The sliding grip of an SC fibre plug. Distances run back from its front face.
- Adapter: section 8.89-8.99 x 7.29-7.39 mm, dry or damp; key 1.7 wide, 0.85 high, from 5.3 to 9.5. Hooks need 4.1 mm of height, their wings 5.5. Between the hooks' arms: at most 6.8 wide, starting at 6.2.
- Plug core inside: 5.4 mm square to 9.2, then 6.6 wide from 10.0 and 7.3 from 14.6. Ridges 6.7 across at 4.0-5.0 hold the hooks. Lugs 8.0 across and 3.6 high end at 10.0.
- Sliding back 2 mm must lift the wings off the ridges. Core and housing stop each other at both ends, and assemble from the front.
- Duplex clip: pocket 9.35 x 8.05 mm, from 12.0 to 22.5. Its ribs, 1.8 wide at 17.25 and 7.42 apart, must fit at one place only.
- Loads: 20 N by hand; 100 N if snagged.
- V0. 400,000 a year.

I mould a closed shell in unfilled V0 PA6, which fills the 0.6 mm bridges at the front. It swells in damp air, so the section is 8.92 x 7.32 mm dry at its middle. Draft lowers it to 7.25 mm near the sides, under the band, so that fit needs a test.

Windows from 2.0 to 10.0 mm let the hooks in. Their rear ends push the lugs, and their front ends meet the ridges after 2 mm. Beside them, lands 7.4 mm wide slope down toward the ridges. Slid back, they lift the wings 0.35 mm clear on each side. Bridges and lands begin at 6.2 mm with a 30 degree lead-in.

The opening behind the windows is 7.24 mm, so the unslit sides bow over the 8.0 mm lugs and catch 0.38 mm each. A snag of 100 N puts 41 MPa on 2.4 mm², close to damp PA6's yield, so this needs a test too.

The grip is 9.15 x 7.95 mm. Only its middle groove, 1.9 mm wide, takes the clip's ribs; the other four are 0.7 mm.

The model, in FreeCAD:

```python
"""Outer housing. A closed shell, whose sides bow over the inner housing's lugs."""

from math import radians, tan
import FreeCAD as App
import Part
from FreeCAD import Vector

OUTER_W, OUTER_H = 8.92, 7.32  # dry; damp air takes them to 8.98 and 7.37, within 8.99 and 7.39
KEY_W, KEY_H, KEY_Z = 1.7, 0.85, (5.3, 9.5)
WINDOW_H, CHANNEL_H = 4.1, 5.5  # room for the adapter's hook and for its wings
RIDGE_L = 1
CATCH_Z = 5
BRIDGE_W, BRIDGE_GAP = 6.75, 5.55  # the bridges pass between the hooks' arms
LEAD_W, LEAD_SLOPE = 6.2, tan(radians(30))  # bridges and lands begin with a lead-in for the hooks
RELEASE = 2
DRAFT = 0.5  # degrees, on moulded faces
LEAN = tan(radians(DRAFT))
INNER_H = 5.4
INNER_CORNER = 1
LUG_W = 8
LUG_Z = (7.1, 9.2, 10)
OUTER_L, OUTER_CORNER, OUTER_LEAD = 22.5, 0.5, 0.3
LAND_W = 7.4
RAMP = [(LEAD_W / 2, 0), (LAND_W / 2, (LAND_W - LEAD_W) / 2 / LEAD_SLOPE), (LAND_W / 2, CATCH_Z - RELEASE), (2.85, CATCH_Z), (2.85, LUG_Z[0])]  # (x, z) of the land that lifts the hook's wings
GRIP_Z, GRIP_W, GRIP_H, GRIP_CORNER = 12.5, 9.15, 7.95, 0.3
GROOVES = [(-3.5, 0.7), (-2.1, 0.7), (0, 1.9), (2.1, 0.7), (3.5, 0.7)]  # (place, length); only the middle one takes the clip's rib
PLAY, BARB, MOUTH_W, THROAT_CORNER, WINDOW_CORNER = 0.2, 0.38, 7.7, 0.3, 0.25
CORES_MEET = LUG_Z[1] - RELEASE  # the guide flares from here, clear of the cheeks at full release
THROAT = [(BRIDGE_GAP, CORES_MEET), (LUG_W - 2 * BARB - 0.05, LUG_Z[2] - RELEASE), (LUG_W - 2 * BARB, LUG_Z[2] + 0.2),
          (MOUTH_W - 0.2, GRIP_Z), (MOUTH_W, OUTER_L)]  # (width, z) of the room that the lugs come through
CLIP_L = 10.5
CLIP_Z = OUTER_L - CLIP_L / 2


def octagon(w, h, corner, lean=0):
    """A rectangle with cut corners; top and bottom fall away from x = 0 by lean."""
    y = h / 2 - lean * (w / 2 - corner)
    half = [(0, h / 2)] * bool(lean) + [(w / 2 - corner, y), (w / 2, y - corner), (w / 2, corner - y), (w / 2 - corner, -y)]
    return half + [(-u, -v) for u, v in half]


def polygon(points):
    """A closed wire through the points"""
    return Part.makePolygon(points + points[:1])


def prism(points, direction):
    """The polygon through the points, extruded"""
    return Part.Face(polygon(points)).extrude(direction)


def outer_cores():
    """The rooms in the outer housing: the guide for the nose, and behind it the throat between the barbs"""
    def height(z):
        return INNER_H + PLAY + 2 * LEAN * abs(z - CORES_MEET)

    def at(w, z, corner, extra=0):
        points = octagon(w, height(z) + 2 * extra, corner + extra)
        return polygon([Vector(x, y, z) for x, y in points])

    front = Part.makeLoft([at(BRIDGE_GAP, z, INNER_CORNER) for z in (0, CORES_MEET)], True, True)
    # the throat is lofted too high, then a wedge gives it one flat top and bottom
    rear = Part.makeLoft([at(w, z, INNER_CORNER if w == BRIDGE_GAP else THROAT_CORNER, 0.5) for w, z in THROAT], True, True)
    low, high = height(CORES_MEET) / 2, height(OUTER_L) / 2
    wedge = prism(
        [Vector(-OUTER_W / 2, y, z) for y, z in ((-low, CORES_MEET), (low, CORES_MEET), (high, OUTER_L), (-high, OUTER_L))],
        Vector(OUTER_W, 0, 0),
    )
    return [front, rear.common(wedge)]


# grip, with ring grooves down to the shell
grip = prism([Vector(x, y, GRIP_Z) for x, y in octagon(GRIP_W, GRIP_H, GRIP_CORNER, LEAN)], Vector(0, 0, OUTER_L - GRIP_Z))
for place, length in GROOVES:
    corner = Vector(-(GRIP_W + 1) / 2, -(GRIP_H + 1) / 2, CLIP_Z + place - length / 2)
    grip = grip.cut(Part.makeBox(GRIP_W + 1, GRIP_H + 1, length, corner))
housing = prism([Vector(x, y, 0) for x, y in octagon(OUTER_W, OUTER_H, OUTER_CORNER, LEAN)], Vector(0, 0, OUTER_L))
housing = housing.makeChamfer(OUTER_LEAD, [e for e in housing.Edges if e.BoundBox.ZMax < 0.01])
housing = housing.fuse(grip)

# key
r = KEY_W / 2
low, high = KEY_Z[0] + r, KEY_Z[1] - r
slot = Part.Wire([
    Part.LineSegment(Vector(r, 0, low), Vector(r, 0, high)).toShape(),
    Part.Arc(Vector(r, 0, high), Vector(0, 0, KEY_Z[1]), Vector(-r, 0, high)).toShape(),
    Part.LineSegment(Vector(-r, 0, high), Vector(-r, 0, low)).toShape(),
    Part.Arc(Vector(-r, 0, low), Vector(0, 0, KEY_Z[0]), Vector(r, 0, low)).toShape(),
])
key = Part.Face(slot).extrude(Vector(0, OUTER_H / 2 + KEY_H, 0))
housing = housing.fuse(key).removeSplitter()
for core in outer_cores():
    housing = housing.cut(core)

# side channels with the release ramps, and the front bridges, sunk between the lands
bridge = [RAMP[0], (BRIDGE_W / 2, (BRIDGE_W - LEAD_W) / 2 / LEAD_SLOPE), (BRIDGE_W / 2, CATCH_Z)]
for floor, height in ((RAMP, CHANNEL_H), (bridge, WINDOW_H)):
    outline = floor[::-1] + [(OUTER_W, 0), (OUTER_W, floor[-1][1])]
    channel = prism([Vector(x, -height / 2, z) for x, z in outline], Vector(0, height, 0))
    housing = housing.cut(channel).cut(channel.mirror(Vector(0, 0, 0), Vector(1, 0, 0)))

# windows, whose ends stop the ridges and the lugs
start = CATCH_Z - RIDGE_L - RELEASE
window = Part.makeBox(2 * OUTER_W, WINDOW_H, LUG_Z[2] - start, Vector(-OUTER_W, -WINDOW_H / 2, start))
window = window.makeFillet(WINDOW_CORNER, [
    e for e in window.Edges if e.BoundBox.ZMin > LUG_Z[2] - 0.01 and e.BoundBox.XLength > OUTER_W
])
result = housing.cut(window).removeSplitter()
Part.show(result)
```
